A child of four stops a toy car with this round roof key, often by hitting its edge, and sometimes with 110 N. From the key's axis and the roof's top face, y forward, the hole is 14.2 mm across at the roof's underside, z −2 mm, and its collar rises to +0.5. That underside is flat ahead of y −3; behind, it curves down, except for a flat pocket 5.5 mm wide out to radius 8.3. A rib 1.2 mm wide hangs at y 7.4 to 9.8. Below, a rubber dome 4.8 mm across reaches z −3.0 and makes contact after 0.7 mm of squeeze; its board lies at −9. We need 100,000 a year.

The key has to make contact wherever it is hit, so I set the travel first. Two posts at its sides end 1.5 mm above the board. If one edge bottoms, the middle has still gone down 0.75 mm. A cross under the cap squeezes the dome by 0.2 mm at rest, so 0.5 mm is enough for contact. With 110 N on one side, a single post carries 110 / 3.14 = 35 MPa. That is close to what ABS stands, so it has to be tested.

The cap is 13.8 mm across, which leaves 0.2 mm all round, and stands 2.6 mm above the roof with a rounded edge. A flange below keeps it captive. It stops at y −3, where the roof curves down, and a 5 mm tab in the flat pocket holds the back so that the key doesn't tip. A notch round the rib keeps the two pause bars straight.

It is moulded in yellow ABS. The bars are sunk 0.7 mm into the top, so they can't wear off like print.

The part in build123d (millimetres):

```python
"""Pause key."""

import math
from build123d import *

WALL = 2  # shell
DRAFT = 1
PIN_DRAFT = 0.6
ROOF_Z = 70
KEY_WALL = 1.2
KEY_TOP = 1.9
FLANGE = 1.2
KEY_TRAVEL = 1.5
SYMBOL, SYMBOL_SLOPE = 0.7, 35  # the keys' recessed signs
SMALL_D = 13.8
SMALL_H = 2.6
HEEL_W = 5  # a tab behind each small key keeps it from tipping
POST_D = 2
INDEX_W = 1.2
KEY_BOARD_TOP = 61
BASE = (Align.CENTER, Align.CENTER, Align.MIN)


def lean(height, angle=DRAFT):
    """How far a wall of that height moves over at that angle."""
    return abs(height) * math.tan(math.radians(angle))


def pull(plan, z0, z1, grow=0, draft=DRAFT, mode=Mode.ADD):
    """Extrudes the sketch plan(grow) from z0 to z1, with its walls leaning in by the draft."""
    loft([Pos(0, 0, z0) * plan(grow), Pos(0, 0, z1) * plan(grow - lean(z1 - z0, draft))], ruled=True, mode=mode)


def post(d, z0, z1, draft=PIN_DRAFT, mode=Mode.ADD):
    """A round boss at each current location: d across at z0, widening by the draft toward z1."""
    radii = [d / 2, d / 2 + lean(z1 - z0, draft)][:: 1 if z1 > z0 else -1]
    with Locations((0, 0, min(z0, z1))):
        if draft:
            Cone(*radii, abs(z1 - z0), align=BASE, mode=mode)
        else:
            Cylinder(d / 2, abs(z1 - z0), align=BASE, mode=mode)


def oblong(w, h, r=0, at=(0, 0), turn=0):
    """The plan of a rectangle, with round corners if r is given."""

    def plan(grow):
        with BuildSketch() as sketch:
            with Locations(at):
                if r:
                    RectangleRounded(w + 2 * grow, h + 2 * grow, max(r + grow, 0.2), rotation=turn)
                else:
                    Rectangle(w + 2 * grow, h + 2 * grow, rotation=turn)
        return sketch.sketch

    return plan


def disc(d, at=(0, 0)):
    def plan(grow):
        with BuildSketch() as sketch:
            with Locations(at):
                Circle(d / 2 + grow)
        return sketch.sketch

    return plan


def top_edges(part):
    return part.faces().sort_by(Axis.Z)[-1].outer_wire().edges()


def heel_plan(grow, at=(0, 0)):
    """The tab behind a small key."""
    with BuildSketch() as sketch:
        Circle(SMALL_D / 2 + FLANGE + grow)
        Rectangle(HEEL_W + 2 * grow, SMALL_D, align=(Align.CENTER, Align.MAX), mode=Mode.INTERSECT)
    return Pos(at) * sketch.sketch


FLANGE_Z = -WALL - FLANGE
BOARD_Z = KEY_BOARD_TOP - ROOF_Z


def hollow_key(plan, flange, height, posts, centre=(0, 0), travel=KEY_TRAVEL):
    """Gives a key cap its flange, its hollow, the cross that presses the dome, and its stop posts"""
    extrude(Pos(0, 0, FLANGE_Z) * flange, amount=FLANGE, dir=(0, 0, 1))
    pull(plan, FLANGE_Z, height - KEY_TOP, -KEY_WALL, mode=Mode.SUBTRACT)
    for turn in (0, 90):
        pull(oblong(6.6, KEY_WALL, 0, centre, turn), height - KEY_TOP + 0.3, FLANGE_Z, 0, PIN_DRAFT)
    with Locations(*posts):
        post(POST_D, BOARD_Z + travel, FLANGE_Z)


bars = [(-1.9, 90, 7.6), (1.9, 90, 7.6)]

with BuildSketch() as flange:
    Circle(SMALL_D / 2 + FLANGE + 0.1)
    with Locations((0, -3)):
        Rectangle(2 * SMALL_D, SMALL_D, align=(Align.CENTER, Align.MAX), mode=Mode.SUBTRACT)
    with Locations((0, SMALL_D / 2 + 1.3)):
        Rectangle(INDEX_W + 0.3, 2, mode=Mode.SUBTRACT)
    Circle(SMALL_D / 2 + 0.05)
    add(heel_plan(0))
with BuildPart() as key:
    pull(disc(SMALL_D), -WALL, SMALL_H)
    fillet(top_edges(key), 1.3)
    for x, turn, length in bars:
        pull(oblong(length, 2.2, 0.8, (x, 0), turn), SMALL_H, SMALL_H - SYMBOL, 0, SYMBOL_SLOPE, Mode.SUBTRACT)
    hollow_key(disc(SMALL_D), flange.sketch, SMALL_H, [(side * SMALL_D / 2, 0) for side in (1, -1)])

result = key.part
```
